Two identical gears follow each other in each foot's greased gearbox of a toy robot, so 400,000 are needed a year. Each runs free on a 2 mm steel pin and slows the drive 8:3. It is driven at 8.27 mm centres by a 9-tooth pinion (module 0.5, 20°, shift +0.35). It drives the next wheel, also at 8.27 mm, with 24 teeth and shift −0.3; the last such wheel is 4 mm wide and starts 0.5 mm beside this gear's own wheel. Neighbouring wheels follow every 2.6 mm along the pins. The worst load is 5.3 N at the last wheel's teeth in a jam; in play the slower gear turns at about 340 rpm.

With 8:3 and module 0.5, 24 and 9 teeth fit the 8.27 mm centres, so this is a compound gear: wheel and pinion in one. Acetal runs well on a steel pin and moulds small teeth accurately.

Nine teeth would be badly undercut. A shift of +0.35 thickens their roots, and −0.3 on the wheel brings the centres back. The pinion is 4.6 mm long, enough to cross the 0.5 mm gap and cover the last wheel's full 4 mm. With a form factor of 0.25, 5.3 N makes 5.3 / (4 × 0.5 × 0.25) = 11 MPa.

The wheel is 2 mm wide, which leaves 0.6 mm to its neighbour. The bore is 2.14 mm and leaves 0.73 mm of wall under the pinion's roots. A pocket 0.5 mm deep in the wheel's face takes the gate's stub, so it can't rub and no tooth bears a scar.

The part in build123d (millimetres):

```python
"""Middle gear."""

import math
from build123d import *

DRAFT = 0.8
SMOOTH = 99  # as an ease: the blend takes the whole of both sides
CUT = Mode.SUBTRACT
PIN_PLAY = 0.14
MODULE = 0.5
PIN_D = 2
BACKLASH = 0.05
PINION_TEETH = 9
WHEEL_TEETH = 24
PINION_SHIFT, WHEEL_SHIFT, PINION_ADDENDUM = 0.35, -0.3, 0.95
GEAR_WIDE = 2
GATE_POCKET = (3.4, 2, 0.5)  # in a wheel's face, for the gate's vestige: its distance from the axis, diameter and depth
LONG_PINION = 4.6


def lean(degrees):
    return math.tan(math.radians(degrees))


def spans(corners, eases):
    """Splits a run of corners into straights and blends. A span lists its poles as (corner, part of the way to the next)."""
    cuts = []
    for length, a, b in zip(corners, eases, eases[1:]):
        start, end = min(a / length, 0.4), min(b / length, 0.4)
        if SMOOTH in (a, b):
            start, end = (0.5, 0.5) if a == b else (1 - end, end) if a == SMOOTH else (start, 1 - start)
        cuts.append((start, 1 - end))
    found = []
    for k, (start, end) in enumerate(cuts):
        following = (k + 1) % len(cuts)
        if SMOOTH not in eases[k:k + 2]:
            found.append([(k, start), (k, end)])
        if eases[k + 1]:
            found.append([(k, end), (k, 1), (following, cuts[following][0])])
    return found


def poles(points, eases, closed):
    """The poles of each span of a polygon with eased corners."""
    points, eases = (points + points[:1], [*eases, eases[0]]) if closed else (points, [0, *eases, 0])
    lengths = [(b - a).length for a, b in zip(points, points[1:])]
    return [[points[k] + (points[k + 1] - points[k]) * t for k, t in span] for span in spans(lengths, eases)]


def curve(points):
    return Edge.make_line(*points) if len(points) == 2 else Edge.make_bezier(*points)


def turned(plane, at, profile, side=1):
    """A profile of corners (radius, height) or (radius, height, ease), revolved about the plane's normal through at."""
    points = [plane.from_local_coords((at[0], at[1] + p[0], side * p[1])) for p in profile]
    section = Face(Wire([curve(span) for span in poles(points, [(*p, 0)[2] for p in profile], True)]))
    return Solid.revolve(section, 360, Axis(plane.from_local_coords((*at, 0)), plane.z_dir))


def post(plane, at, d, start, end, draft=-DRAFT):
    """A round boss or core pin, of diameter d at its start. It widens toward its end."""
    return turned(plane, at, [(0, start), (d / 2, start), (d / 2 - abs(end - start) * lean(draft), end), (0, end)])


def polar(radius, degrees, at=(0, 0)):
    return at[0] + radius * math.cos(math.radians(degrees)), at[1] + radius * math.sin(math.radians(degrees))


def toothed(teeth, shift):
    """A spur gear's outline, 20 degrees. One arc stands in for each involute flank, up to 0.025 mm too full on the pinion: cut the mould to the true involute."""
    pitch, involute = MODULE * teeth / 2, lambda a: math.tan(a) - a
    base, root, tip = pitch * math.cos(math.radians(20)), pitch + MODULE * (shift - 1.25), pitch + MODULE * (shift + (PINION_ADDENDUM if teeth < 12 else 1))
    half = lambda r: math.degrees((MODULE * (math.pi / 2 + 2 * shift * lean(20)) - BACKLASH) / (2 * pitch) + involute(math.radians(20)) - involute(math.acos(min(base / r, 1))))
    edges = []
    for k in range(teeth):
        at = lambda r, way, tooth=k: polar(r, 360 * tooth / teeth + way * half(r))
        edges += [Edge.make_three_point_arc(at(root, -1), at(pitch, -1), at(tip, -1)), Edge.make_line(at(tip, -1), at(tip, 1)),
                  Edge.make_three_point_arc(at(tip, 1), at(pitch, 1), at(root, 1)), Edge.make_line(at(root, 1), at(root, -1, k + 1))]
    return Face(Wire(edges))


def gate_pocket(face):
    """It sinks a pin gate's vestige below a wheel's running face."""
    radius, d, deep = GATE_POCKET
    return post(Plane.XY, (radius, 0), d, face - deep, face, -15)


teeth = WHEEL_TEETH
shift = WHEEL_SHIFT
pinion = LONG_PINION

with BuildPart() as gear:
    extrude(toothed(teeth, shift), GEAR_WIDE)
    extrude(toothed(PINION_TEETH, PINION_SHIFT), -pinion)
    Hole((PIN_D + PIN_PLAY) / 2)
    add(gate_pocket(GEAR_WIDE), mode=CUT)

result = gear.part
```
